At each end of a carriage's web, one of these guides a 79 mm wide steel cover strip down toward a sliding beam and also serves as the end stop, which makes 500 a year. From the web's end face and the beam's top, the strip leaves at Z 17 and lands at X 60 in two equal arcs of 57.2 mm radius; the web offers two M6 threads at Y ±8, Z 10, and a ball block beneath reaches out to X 18 and up to Z 0. The beam's channel is 63 mm wide, with a rail 28 mm wide along its middle whose top is at Z -16, and two 20 mm buffers at Y ±18, Z -14 must be met at X 52 with up to 8 kN in all.

Two jobs meet here: a smooth slide for the strip and a stop for 8 kN. Milled 6061-T6 takes the force, and hard anodising sealed with PTFE gives the strip its running face.

The top follows the strip's first arc, 57.2 mm in radius, then drops away under the second. The underside stays at Z 0.5, clear of the ball block. Past the block a nose 25 mm thick hangs down to Z -27, with a radius of 8.5 mm where it turns down. Its front face lies at X 52, where the buffers arrive. A fork 31 mm wide straddles the rail with 1.5 mm of air at the sides and on top. The 60 mm width leaves 1.5 mm a side in the channel.

The buffers push below the screws, so they try to tip the ramp off the web. I estimate 7 kN at each M6, under its preload of about 9 kN. Two 12 mm slots, open at the top, let the screw heads in.

The model, in build123d:

```python
"""Strip ramp."""

import math
from build123d import *

STROKE = 1000
PROFILE_L = 1584
PROFILE_H = 118
PLATE_T = 20
LENGTH = PROFILE_L + 2 * PLATE_T
RESERVE = 50  # room to brake in, between each end of the working stroke and the buffers
TRAVEL = STROKE + 2 * RESERVE
HEAD_LEAST = (LENGTH - TRAVEL) / 2  # from a tool face to the middle of the carriage, as the buffers touch
CLEARANCE = {4: 4.5, 5: 5.5, 6: 6.6, 8: 9.0, 10: 11.0}
DRILL_POINT = 140
EDGE = 0.4
RAIL_H = 26
RAIL_Z = 76
BUFFER_L = 30
CARRIAGE_L = 440
WEB_L = 320
STRIP_LIFT, STRIP_RUN = 17, (CARRIAGE_L - WEB_L) / 2
STRIP_ANGLE = 2 * math.degrees(math.atan(STRIP_LIFT / STRIP_RUN))
STRIP_R = STRIP_RUN / 2 / math.sin(math.radians(STRIP_ANGLE))
RAMP_L, RAMP_W, RAMP_UNDER = 46, 60, 0.5
NOSE_X = HEAD_LEAST - PLATE_T - BUFFER_L - WEB_L / 2  # the face that meets the buffers
NOSE_BACK, NOSE_TOP, NOSE_Z, NOSE_R = 27, -1, -27, 8.5
FORK_W, FORK_Z, FORK_R = 31, RAIL_Z + RAIL_H + 1.5 - PROFILE_H, 6.5  # where the nose straddles the rail
RAMP_SCREW_Y = 8
RAMP_SCREW_Z = 10
RAMP_SLOT = 12
RAMP_GRIP = 6


def point_length(d):
    return d / 2 / math.tan(math.radians(DRILL_POINT / 2))


class Bore(BasePartObject):
    """A stepped hole down from the workplane: steps (diameter, depth), a chamfer at the mouth, and perhaps the drill's point."""

    def __init__(self, *steps, lead=EDGE, point=False):
        side, top = [(0, 0), (steps[0][0] / 2 + lead, 0)] if lead else [(0, 0)], lead
        for d, depth in steps:
            side += [(d / 2, -top), (d / 2, -depth)]
            top = depth
        side.append((0, -top - point * point_length(steps[-1][0])))
        section = Face(Wire.make_polygon([(r, 0, z) for r, z in side]))
        super().__init__(Solid.revolve(section, 360, Axis.Z), mode=Mode.SUBTRACT)


def facing(direction, points):
    """Workplanes at the points, whose normal is the direction."""
    return Locations(*[Plane(point, z_dir=direction).location for point in points])


PX = (1, 0, 0)


def ramp_side():
    """x = 0 lies on the web's end. The top lifts the strip, and the nose hangs into the guide channel to meet the buffers."""
    with BuildSketch(mode=Mode.PRIVATE) as side:
        with BuildLine():
            crest = JernArc((0, STRIP_LIFT), (1, 0), STRIP_R, -STRIP_ANGLE)
            Polyline(crest @ 1, (RAMP_L, NOSE_TOP), (NOSE_X, NOSE_TOP), (NOSE_X, NOSE_Z), (NOSE_BACK, NOSE_Z), (NOSE_BACK, RAMP_UNDER), (0, RAMP_UNDER), crest @ 0)
        make_face()
        fillet([side.vertices().sort_by_distance(corner)[0] for corner in ((NOSE_BACK, RAMP_UNDER, 0), (RAMP_L, NOSE_TOP, 0))], NOSE_R)
    return side.sketch


with BuildPart() as ramp:
    with BuildSketch(Plane.XZ):
        add(ramp_side())
    extrude(amount=RAMP_W / 2, both=True)
    with BuildSketch(Plane.YZ.offset(RAMP_GRIP)):
        with Locations(*[(s * RAMP_SCREW_Y, RAMP_SCREW_Z + STRIP_LIFT / 2) for s in (-1, 1)]):
            SlotCenterToCenter(STRIP_LIFT, RAMP_SLOT, rotation=90)
        with Locations((0, NOSE_Z)):
            RectangleRounded(FORK_W, 2 * (FORK_Z - NOSE_Z), FORK_R)
    extrude(amount=NOSE_X, mode=Mode.SUBTRACT)
    with facing(PX, [(RAMP_GRIP, s * RAMP_SCREW_Y, RAMP_SCREW_Z) for s in (-1, 1)]):
        Bore((CLEARANCE[6], RAMP_GRIP), lead=0)

result = ramp.part
```
